This part delivers paint from a hand spray gun and forms the inner wall of its atomising air ring. Distances run from the head's front face.

- Orifice: 1.3 mm.
- Paint tube, 303 stainless steel, behind the face: M10 × 1 female thread from 5 to 14 mm, then a 60° sealing cone, 9 mm across at 16 mm and 6.5 mm at 18.2 mm.
- Needle: 3.47 mm shank with a 60° cone. Shut, the cone is 1.3 mm across at 13 mm ahead, and a slim point runs on to 15.5 mm. It draws back 3.5 mm.
- Air cap, ahead: female 90° cone, 23 mm across at 4.5 mm and 20 mm at 6 mm; 3.4 mm centre bore ending at 15 mm. Its centre outlets, the ring round the tip and four 0.8 mm jets, total 6.6 mm², fed through this part from the head's 23 mm bore. Air for its horns passes outside this part, and the cone keeps the two apart.
- A seal ring, 20.32 mm bore, sits on this part from 1.5 mm ahead to 3.5 mm behind.
- Removed daily with a spanner; washed in ketones and esters.
- 20,000 a year.

Paint, thinner and daily spanner work call for stainless steel, here 303 turned from bar. The paint tube is 303 too, and the two gall if they are tightened dry. Washing strips them, so thread and heel need a thin smear of silicone-free spray gun grease each time the part goes back; the gun's instructions must say so. The tip is 2.4 mm across, which leaves a 0.5 mm air gap in the cap's bore and a 0.55 mm wall round the orifice. It stands 0.5 mm proud of the cap.

The needle's 60° seat starts right behind the 2.5 mm long orifice, so little paint is left ahead of it when it shuts. Seat and needle are lapped as a pair.

Only the thread and the 60° heel locate the part. The 20.4 mm spigot stays clear of the head's 23 mm bore, so nothing fights the heel for centre. The cap's cone is cut on the flange, in the same chucking as the tip, to keep the air gap even.

Eight 1.8 mm holes pass 20 mm² of air, three times what the cap's centre outlets let out. A 10 mm hexagon ahead of the flange takes the spanner.

CAD program (OpenSCAD, mm):

```openscad
// Fluid nozzle.

$fn = 96;
eps = 0.01;

// The length of a point of that angle.
function cone(d, angle = 118) = d / 2 / tan(angle / 2);

CHAMBER_D = 23;
CHAMBER_DEPTH = 5;
HEEL_D = 9;  // the bored cone on which the nozzle seals
HEEL_DEPTH = 11;
HEEL_ANGLE = 60;
NOZZLE_TIP = -15.5;
NOZZLE_BORE = 1.3;
NOZZLE_CONE = -6;
FLANGE_BACK = -1.5;
NOZZLE_SPIGOT = 20.4;
SPIGOT_BACK = 1.5;
NOZZLE_HEEL = CHAMBER_DEPTH + HEEL_DEPTH + cone(HEEL_D - 8.4, HEEL_ANGLE);
NOZZLE_END = NOZZLE_HEEL + cone(8.4 - 6.8, HEEL_ANGLE);
NOZZLE = [
    [2.4, NOZZLE_TIP],
    [2.4, -13],
    [11.4, -9.5],
    [11.4, NOZZLE_CONE],
    [20, NOZZLE_CONE],
    [CHAMBER_D, NOZZLE_CONE + cone(CHAMBER_D - 20, 90)],
    [CHAMBER_D, FLANGE_BACK],
    [NOZZLE_SPIGOT, FLANGE_BACK],
    [NOZZLE_SPIGOT, SPIGOT_BACK - 0.4],
    [NOZZLE_SPIGOT - 0.4, SPIGOT_BACK],
    [10, SPIGOT_BACK],
    [10, 11.7],
    [8.4, 12.5],
    [8.4, NOZZLE_HEEL],
    [6.8, NOZZLE_END]
];
ORIFICE = 2.5;  // the needle shuts on a cone right behind the orifice; the two are lapped as a pair
SEAT_D = 6;
SEAT_ANGLE = 60;
SEAT_Z = NOZZLE_TIP + ORIFICE;
NEEDLE_SEAT = [
    [NOZZLE_BORE, NOZZLE_TIP - eps],
    [NOZZLE_BORE, SEAT_Z],
    [SEAT_D, SEAT_Z + cone(SEAT_D - NOZZLE_BORE, SEAT_ANGLE)],
    [SEAT_D, 0]
];
NOZZLE_BACK = [[SEAT_D + 0.2, NOZZLE_END + 8.5], [3, NOZZLE_END + 11]];  // [diameter, depth]
NOZZLE_FLATS = 10;
AIR_HOLES = 8;
AIR_HOLE_D = 1.8;
AIR_HOLE_R = 8.3;

// A turned blank from its [diameter, z] corners.
module revolved(outline) {
    rotate_extrude()
        polygon([
            if (outline[0][0] > 0) [0, outline[0][1]],
            for (p = outline) [p[0] / 2, p[1]],
            [0, outline[len(outline) - 1][1]]
        ]);
}

// What a drill takes out below a face at that height.
module drilled(d, depth, face) {
    revolved([[0, face - depth - cone(d)], [d, face - depth], [d, face + 0.5]]);
}

module air_holes() {
    for (i = [0 : AIR_HOLES - 1])
        rotate(i * 360 / AIR_HOLES)
            translate([AIR_HOLE_R, 0, 0])
                cylinder(d = AIR_HOLE_D, h = 40, center = true);
}

module flats() {
    corner_r = NOZZLE_FLATS / 2 / cos(30);
    translate([0, 0, NOZZLE_CONE - 6])
        linear_extrude(height = 6)
            difference() {
                circle(r = NOZZLE_FLATS);
                rotate(30) circle(r = corner_r, $fn = 6);
            }
}

difference() {
    revolved(NOZZLE);
    for (b = NOZZLE_BACK)
        drilled(b[0], b[1], NOZZLE_END);
    revolved(NEEDLE_SEAT);
    air_holes();
    flats();
}
```
